The on-off switch of a toy mouse hangs from a circuit board, well above the belly. A knob must link its lever to a finger underneath. A finger that pokes upward mustn't load the switch.

Datum: top of the chassis floor, at mid travel.
- Floor: 1 mm thick, with a slot 4.1 long and 2.4 wide. Two guide ribs, 1.5 high, stand 4.0 apart along it. The ground is 3.8 below the datum, and nothing may hang lower than 1.8 mm off it.
- Lever: 2 mm along the travel by 1.5 across. Its tip hangs down to 2.5 above the floor, and it moves 2 mm in all, with about 2 N, and snaps into each end.
- A fixed frame round the lever has its underside at 4.5. Its opening is 5.4 long and 2.1 wide, its outside 7.6 x 4.3.

The knob is laid in from above, before frame and switch. Lint should stay out. 200,000 a year.

Three heights govern this ABS moulding: the floor, the lever's tip and the frame.

- **Plate:** 7 x 3.7 mm and 1.1 thick. It slides between the ribs with 0.3 of play, and covers the slot at both ends of travel, which keeps lint out.
- **Nub:** 2 x 2, reaching 1.8 down through the slot. It stands 0.8 below the belly, 2.0 off the ground. In the 4.1 slot it can move 2.1. Less the 0.2 of play at the lever that is 1.9, so the floor takes a hard push, and the switch snaps home by itself.
- **Tower:** 4.4 x 3.7 at its foot, rising to 4.35. An upward poke closes the 0.15 gap to the frame, and the frame takes the push, as the tower is wider than its opening.
- **Socket:** 2.2 x 1.7, so 0.2 of play round the lever. Its floor is at 2.0, and 0.35 remains under the lever even when the knob is lifted.

The socket's mouth is chamfered, since the switch comes down into it unseen.

The model, in FreeCAD:

```python
"""Power knob. z = 0 slides on the chassis' floor; its socket takes the switch's lever.
FLOOR_Z, FLOOR_TOP, BOARD_Z, LEVER_TIP_Z and the top in POWER_SOCKET are heights above the ground."""

import math

import FreeCAD as App
import Part
from FreeCAD import Vector

BOSS_DRAFT = 0.6
WALL = 1  # thickness of the chassis' floor
RIB = 1.1  # thickness of the knob's plate
FLOOR_Z = 2.8  # underside of the chassis
FLOOR_TOP = FLOOR_Z + WALL
BOARD_Z = 17.8
POWER_PLATE = (7, 3.7, RIB)
POWER_NUB = (2, 2, 1.8)
POWER_SOCKET = (4.4, 8.15)  # length, z of its top
LEVER_PLAY = 0.2  # between a slide switch's lever and its knob
POWER_SWITCH = (8.5, 3.7, 3.5, 8, 2.5)  # length, width, height, lever, pin pitch
LEVER = (2, 1.5)
LEVER_TIP_Z = BOARD_Z - POWER_SWITCH[2] - POWER_SWITCH[3]


def centred_box(length, width, height, z):
    """Box centred on the z axis, with its underside at z."""
    return Part.makeBox(length, width, height, Vector(-length / 2, -width / 2, z))


plate = centred_box(*POWER_PLATE, 0)
nub = centred_box(*POWER_NUB, -POWER_NUB[2])
nub = nub.makeChamfer(0.3, [e for e in nub.Edges if e.CenterOfMass.z < -POWER_NUB[2] + 0.01])

# the wedge narrows along y, so it is turned upright
height = POWER_SOCKET[1] - FLOOR_TOP
inset = height * math.tan(math.radians(BOSS_DRAFT))
x, y = POWER_SOCKET[0] / 2, POWER_PLATE[1] / 2
boss = Part.makeWedge(-x, 0, -y, -y + inset, -x + inset, x, height, y, y - inset, x - inset)
boss.rotate(Vector(0, 0, 0), Vector(1, 0, 0), 90)

knob = plate.multiFuse([nub, boss]).removeSplitter()

socket_length = LEVER[0] + LEVER_PLAY
socket_width = LEVER[1] + LEVER_PLAY
knob = knob.cut(centred_box(socket_length, socket_width, 3, LEVER_TIP_Z - FLOOR_TOP - 0.5))
mouth = [e for e in knob.Edges
         if e.CenterOfMass.z > height - 0.01 and e.Length < socket_length + 0.01]
knob = knob.makeChamfer(0.25, mouth)

result = knob
Part.show(result)
```
